Close the underside of a wheeled laboratory cabinet that is wiped with disinfectant; 40 are needed a year. With x from the cabinet's middle and y rearward from the front castors' line, it lies under two 40 mm square sills at x ±600 and meets the end skins at x ±697.5, the rear covers at y 698 and a front flange that ends at y −50; M8 bolts pass at x ±600, y −14, 14, 616 and 644, M12 foot studs at x ±662, y 0 and 630, and an M4 earth stud sits at x 430, y 610. Castor plates are clamped through it against the sills with up to 0.9 kN of load each, from a wheel as far as 48 mm inboard of the sill's middle or from a foot 62 mm outboard, their M8 castor screws ending 2 mm below it at x ±544 and ±596, y ±36, 594 and 666, and nothing is stored on it.

The floor closes a gap and passes clamping load, so it can be a flat skin: 1.5 mm DC01, laser cut to 1395 x 746 mm, welded under the sills and powder coated. It needs no folds.

Under a castor plate the sheet is only squeezed. To the bolts' clamping the load adds most at the outer edge of the sill's flat, 16 mm from the bolts, when the cabinet stands on its feet: 900 × 62 / 16 = 3490 N, or about 7 MPa over a strip 5 x 94 mm. Between the sills it hangs free over 1160 mm. Held at both sides it sags about 3 mm under its own weight, from δ³ = 3wL⁴/(64Et), which does no harm.

The front edge stops at y −48, 2 mm from the flange. Bolt holes are 9 mm. The foot studs get 16 mm, so they turn freely while the cabinet is levelled. Sixteen 11 mm holes lie over the castor screws, and a 4 mm hole takes the pressed earth stud. That hole and the sheet round it are masked from the powder, which would narrow the hole and insulate the stud. Once the stud is pressed in, the bare ring round its head on the underside is touched up with paint, or the disinfectant would rust it.

CAD program (CadQuery, mm):

```python
"""Cabinet floor."""

import cadquery as cq

CABINET_L = 1595
SHEET = 1.5
CLEAR = {3: 3.4, 4: 4.5, 5: 5.5, 8: 9, 12: 13.5}  # clearance holes
HALF = CABINET_L / 2
SILL_X = 600
SILL_Z = 100
SILL_FRONT = -72
FRAME_REAR = 698
BOTTOM_Z = SILL_Z - SHEET
CORNER_R = 100
FLOOR_FRONT = -48
CASTOR_X = 570
CASTOR_Y = (0, 630)
CASTOR_HOLES = (52, 72)
FOOT_X = 662
CASTOR_BOLT_Y = 14
BOND_X = 430
BOND_FLOOR_Y = 610
SIDES = (-1, 1)


def grid(a, b, at=(0, 0)):
    return [(at[0] + i * a / 2, at[1] + j * b / 2) for i in SIDES for j in SIDES]


def both(xs):
    return [s * x for s in SIDES for x in xs]


SILL_BOLTS = [y + dy - SILL_FRONT for y in CASTOR_Y for dy in both([CASTOR_BOLT_Y])]

floor = (
    cq.Workplane("XY", origin=(0, FLOOR_FRONT, BOTTOM_Z))
    .box(2 * (HALF - CORNER_R), FRAME_REAR - FLOOR_FRONT, SHEET, centered=(True, False, False))
    .faces(">Z")
    .workplane(origin=(0, 0, SILL_Z))
    .pushPoints([(x, SILL_FRONT + y) for x in both([SILL_X]) for y in SILL_BOLTS])
    .hole(CLEAR[8])
    .pushPoints([(x, y) for x in both([FOOT_X]) for y in CASTOR_Y])
    .hole(16)
    .pushPoints([p for x in both([CASTOR_X]) for y in CASTOR_Y for p in grid(*CASTOR_HOLES, (x, y))])
    .hole(11)
    .pushPoints([(BOND_X, BOND_FLOOR_Y)])
    .hole(4)
)

result = floor
```
